Turned by hand from below, this part pinches a table top 15 to 40 mm thick against a fixed jaw, with up to 500 N, and must stay set while someone plays hard on the controller that hangs there. Heights are from the upper face of the lower jaw: the fixed jaw is 46.9 above, and the lower jaw has an M20 × 2.5 thread, tapped in glass-filled nylon, down to 13.5 below, in a 26 mm boss with a recess 41.4 mm across round it. It touches the table's underside directly and shouldn't dent wood; 60,000 are needed a year.

I mould screw and knob in one piece of PA6-GF30. On a thread this large plastic is strong enough: the hollow shank has about 111 mm² at the root, so 500 N gives 4.5 MPa. The lead angle is atan(2.5 / (π × 18.1)) = 2.5 degrees, too small for the load to turn it back.

The shank stands 60.5 mm above the knob, so the tip can almost meet the fixed jaw. Its end is a flat 16.4 mm across, which spreads 500 N to 2.4 MPa on the wood.

Two slides form the thread, and moulded threads scatter. The flanks measure 18.1 mm, which leaves about 0.28 of play in a standard M20 thread.

A solid shank would sink and cool slowly, so a core hollows it from the knob: 12 mm wide there, closed 3 mm short of the tip. The knob has six rounded lobes for the fingers, and at 39.4 mm across it fits the recess.

The part in CadQuery (millimetres):

```python
"""Clamp screw, turned fully up. Its origin lies on its axis, 7.25 below the upper face of the lower jaw.

SCREW_TIP, KNOB_Z and NUT_Z are heights from a level 2 above that face.
"""

from math import asin, cos, degrees, radians, sin, tan
import cadquery as cq

DRAFT = 1
FINE_DRAFT = 0.6
SCREW_D = 20
PITCH = 2.5
CREST_D = 19.8
ROOT_D = 16.8
SCREW_TIP = 44.5
KNOB_Z, LOBES, LOBE_R, LOBE_AT, KNOB_TURN = (-22.8, -16), 6, 4.5, 15.2, 10
NUT_Z = -9.25


def turned_by(point, angle):
    (x, y), a = point, radians(angle)
    return x * cos(a) - y * sin(a), x * sin(a) + y * cos(a)


def pins(places, d, z, draft=DRAFT):
    """Round pins, d across at z[0], which narrow by their draft toward z[1]."""
    h = z[1] - z[0]
    pin = cq.Solid.makeCone(d / 2, d / 2 - h * tan(radians(draft)), h)
    return (
        cq.Workplane("XY", origin=(0, 0, z[0]))
        .pushPoints(places)
        .eachpoint(lambda loc: pin.moved(loc), True)
    )


def spun(points):
    """An outline of (radius, z), revolved about the upright axis."""
    return cq.Workplane("XZ").polyline(points).close().revolve(360, (0, 0, 0), (0, 1, 0))


O = [(0, 0)]


def thread_groove(first, turns):
    """The groove of the clamp thread, turn by turn."""
    root, out = ROOT_D / 2, SCREW_D / 2
    flank = 0.25 + (out - root) * tan(radians(30))
    helix = cq.Wire.makeHelix(PITCH, PITCH, SCREW_D / 2)
    groove = (
        cq.Workplane("XZ")
        .polyline([(root, -0.25), (out, -flank), (out, flank), (root, 0.25)])
        .close()
        .sweep(cq.Workplane(obj=helix), isFrenet=True)
        .val()
    )
    return cq.Workplane("XY").newObject(
        [groove.moved(cq.Location((0, 0, (first + k + 0.5) * PITCH))) for k in range(turns)]
    )


LOBE_CORES = [turned_by((LOBE_AT, 0), KNOB_TURN + k * 360 / LOBES) for k in range(LOBES)]

r, tip, (foot, face) = CREST_D / 2, SCREW_TIP - NUT_Z, (z - NUT_Z for z in KNOB_Z)

# each lobe meets the knob's round at this angle to either side of its middle
half = degrees(2 * asin(LOBE_R / 2 / LOBE_AT))
step = 360 / LOBES
star = cq.Workplane("XY", origin=(0, 0, foot)).moveTo(*turned_by((LOBE_AT, 0), KNOB_TURN - half))
for k in range(LOBES):
    middle = KNOB_TURN + k * step
    star = star.threePointArc(
        turned_by((LOBE_AT + LOBE_R, 0), middle), turned_by((LOBE_AT, 0), middle + half)
    ).threePointArc(
        turned_by((LOBE_AT, 0), middle + step / 2), turned_by((LOBE_AT, 0), middle + step - half)
    )
knob = star.close().extrude(face - foot).edges("|Z").fillet(3).edges("not |Z").fillet(2.2)

result = (
    spun([(0, face), (r, face), (r, tip - 3.5), (r - 1.6, tip - 1.9), (r - 1.7, tip), (0, tip)])
    .cut(thread_groove(-3, 24))
    .union(knob)
    # cored from the knob
    .cut(pins(O, 12, (foot, tip - 3), FINE_DRAFT))
    .cut(pins(O, 24, (foot, face - 3), 10))
    .cut(pins(LOBE_CORES, 3.6, (foot, face - 3)))
)
```
